This link joins the two crossed shoulder axes of a hand-moved puppet arm. Datum: their crossing, X outboard along the swing axis, Y rearward along the lift axis, Z up.

- Swing spindle, 7.97 mm with a flat and an M3 end thread: enters at X −24.5, ends at X −14.8. One set screw must reach its flat at X −16.3, and another must pass through it to the sensor's shaft at X −22.
- Swing stop pins, parallel to X at 17 mm radius: meet flats 22 mm apart with 261 N.
- Lift bush, 10.03 mm: Y −19.9 to −9.9. An 11.55 mm sensor collar follows it in from the front face, Y −27, and is held by an M3 set screw from outboard at Y −24.
- Thrust ring, 25 mm: Y −9.8 to −7.2.
- Upper arm's crown, 10 mm radius about Y: its two flats must land softly at X −10, Z ±7, with 409 N.
- Cable clip, 9.5 mm wide: an M3 × 8 screw holds it on a 45° bevel at the front inboard corner, at X −18, Y −20.5, Z 0.

The same piece serves left and right arms. Two a year, indoors.

Two axes at right angles, each reached from its own side, suggest an L: a bar across the swing axis and one leg across the lift axis. It is profiled from a 6061-T6 block 22 mm thick, which gives the pins their flats, then bored along each axis.

The bar has a blind 8 mm seat, 9.7 mm deep, and a 2 mm web for the end screw to pull on. Its rounded back, 11 mm in radius, passes inside the pins. The leg is bored in one line: 11.6 mm for the collar, then 10 mm for the bush behind a shoulder.

Two 6 mm pockets hold polyurethane pads that stand 0.4 mm proud of the bar. At 409 N a pad sees 14 MPa, so the metal behind it takes over about 2° later. A 6 mm relief in the inside corner clears the thrust ring.

The spindle's set-screw holes are doubled above and below the middle, and the collar's lies on it, so the piece can be turned over for the other arm.

CAD program (CadQuery, mm):

```python
"""Knuckle."""

from math import cos, radians, sin
import cadquery as cq

LEAD_IN = 0.3  # chamfer at the mouths of bores
COLLAR_SCREW_AT = 3
SEAT_START = 7.1
LINK_AT = 20
SHAFT_SCREW_AT, LOCK_SCREW_AT, SPINDLE_END, END_SCREW_AT = 22.5, 28.2, 29.7, 31.7
BOSS_END = 17.2
REAR_BORE = 11.6
BUSH_D = 10
SPINDLE_HOLE = 8
END_SCREW_ROOM = 6.2
LINK_SCREW = 2.5
KNUCKLE_T = 22
KNUCKLE_HUB, KNUCKLE_END, KNUCKLE_BEVEL = 24.5, 9, 13
CROWN_R = 10
LIFT_PAD_D, LIFT_PAD_T, LIFT_PAD_Z, LIFT_PAD_PROUD = 6, 3, 7, 0.4  # two degrees on, metal backs the pad up
KNUCKLE_BAR = CROWN_R + LIFT_PAD_PROUD
RING_RELIEF_AT, RING_RELIEF_D = (-10, -8.4), 6  # room for the thrust ring in the knuckle's corner
LINK_FLAT = 7
LEG_OUT = LINK_FLAT + LINK_AT
KNUCKLE_LEG_IN = LEG_OUT - BOSS_END
X = cq.Vector(1, 0, 0)
Y = cq.Vector(0, 1, 0)


def polar(r, angle):
    return r * cos(radians(angle)), r * sin(radians(angle))


PITCH = {2: 0.4, 2.5: 0.45, 3: 0.5, 4: 0.7, 5: 0.8}
CLEARANCE = {2: 2.4, 2.5: 2.9, 3: 3.4, 4: 4.5, 5: 5.5}
DRILL_POINT = 0.3  # its length, in diameters


def turned(profile, at, along):
    """Revolves (diameter, height) corners about the line from a point."""
    solid = (
        cq.Workplane("XZ")
        .polyline([(d / 2, z) for d, z in profile])
        .close()
        .revolve(360, (0, 0, 0), (0, 1, 0))
        .val()
    )
    return cq.Workplane(obj=solid.moved(cq.Plane(origin=at, normal=along).location))


def tapped(at, along, size, tap_depth):
    d = size - PITCH[size]
    depth = tap_depth + 3.5 * PITCH[size]  # to the drill's point
    profile = [(0, -0.1), (size, -0.1), (size, tap_depth), (d, tap_depth), (d, depth - DRILL_POINT * d), (0, depth)]
    return turned(profile, at, along.normalized())


def radial(centre, outward, radius, size=3, bore=SPINDLE_HOLE):
    """A set screw's hole, from the surface at that radius into a bore."""
    outward = outward.normalized()
    return tapped(centre + outward * radius, outward * -1, size, radius - bore / 2 + 3 * PITCH[size])


LINK_SCREWS = (SHAFT_SCREW_AT - LINK_AT, LOCK_SCREW_AT - LINK_AT)
KNUCKLE_SCREW_WAY, KNUCKLE_SPARE_WAY = (cq.Vector(0, *polar(1, a)) for a in (30, -30))  # each arm uses the upper pair, clear of the stop pins
CLIP_THREAD = 7
KNUCKLE_HOLES = [
    radial(Y * (COLLAR_SCREW_AT - LEG_OUT), X, KNUCKLE_END, bore=REAR_BORE),
    *(radial(X * (depth - KNUCKLE_HUB), out, KNUCKLE_T / 2, LINK_SCREW) for depth in LINK_SCREWS for out in (KNUCKLE_SCREW_WAY, KNUCKLE_SPARE_WAY)),
    tapped(cq.Vector(KNUCKLE_BEVEL / 2 - KNUCKLE_HUB, KNUCKLE_BEVEL / 2 - LEG_OUT, 0), X + Y, 3, CLIP_THREAD),
]


def reamed(at, along, d, depth):
    """A close hole with a lead-in."""
    mouth = d + 2 * LEAD_IN
    return turned([(0, -0.1), (mouth, -0.1), (mouth, 0), (d, LEAD_IN), (d, depth), (0, depth)], at, along)


def joint_bore(at, along, end):
    """From the leg's front face, in one line: the collar's bore, and the bush's seat behind a shoulder."""
    profile = [(0, 0), (REAR_BORE + 2 * LEAD_IN, 0), (REAR_BORE, LEAD_IN), (REAR_BORE, SEAT_START),
               (BUSH_D + 2 * LEAD_IN, SEAT_START), (BUSH_D, SEAT_START + LEAD_IN), (BUSH_D, end), (0, end)]
    return turned(profile, at, along)


def link_bore(at, along, length):
    """The blind H7 seat of the spindle's end, and the end screw's hole and counterbore from the far side."""
    floor, seat = SPINDLE_END - LINK_AT, END_SCREW_AT - LINK_AT
    screw = [(0, 0), (CLEARANCE[3], 0), (CLEARANCE[3], seat), (END_SCREW_ROOM, seat), (END_SCREW_ROOM, length), (0, length)]
    return reamed(at, along, SPINDLE_HOLE, floor).union(turned(screw, at, along))


knuckle = (
    cq.Workplane("XY")
    .polyline([(-KNUCKLE_HUB, 0), (-KNUCKLE_HUB, KNUCKLE_BEVEL - LEG_OUT), (KNUCKLE_BEVEL - KNUCKLE_HUB, -LEG_OUT), (KNUCKLE_END, -LEG_OUT),
               (KNUCKLE_END, -KNUCKLE_LEG_IN), (-KNUCKLE_BAR, -KNUCKLE_LEG_IN), (-KNUCKLE_BAR, 0)])
    .close()
    .extrude(KNUCKLE_T / 2, both=True)
)

# the round back passes inside the stop pins
back = cq.Workplane("YZ", origin=(-KNUCKLE_HUB, 0, 0)).circle(KNUCKLE_T / 2).extrude(KNUCKLE_HUB - KNUCKLE_BAR)
knuckle = knuckle.union(back)

ring_relief = cq.Workplane("XY").center(*RING_RELIEF_AT).circle(RING_RELIEF_D / 2).extrude(KNUCKLE_T, both=True)
knuckle = knuckle.cut(ring_relief)

# seats of the two pads
pads = (
    cq.Workplane("YZ", origin=(-CROWN_R, 0, 0))
    .pushPoints([(0, -LIFT_PAD_Z), (0, LIFT_PAD_Z)])
    .circle(LIFT_PAD_D / 2)
    .extrude(-LIFT_PAD_T)
)
knuckle = knuckle.cut(pads)

knuckle = knuckle.cut(link_bore(X * -KNUCKLE_HUB, X, KNUCKLE_HUB - CROWN_R))
knuckle = knuckle.cut(joint_bore(Y * -LEG_OUT, Y, BOSS_END))
for hole in KNUCKLE_HOLES:
    knuckle = knuckle.cut(hole)

result = knuckle
```
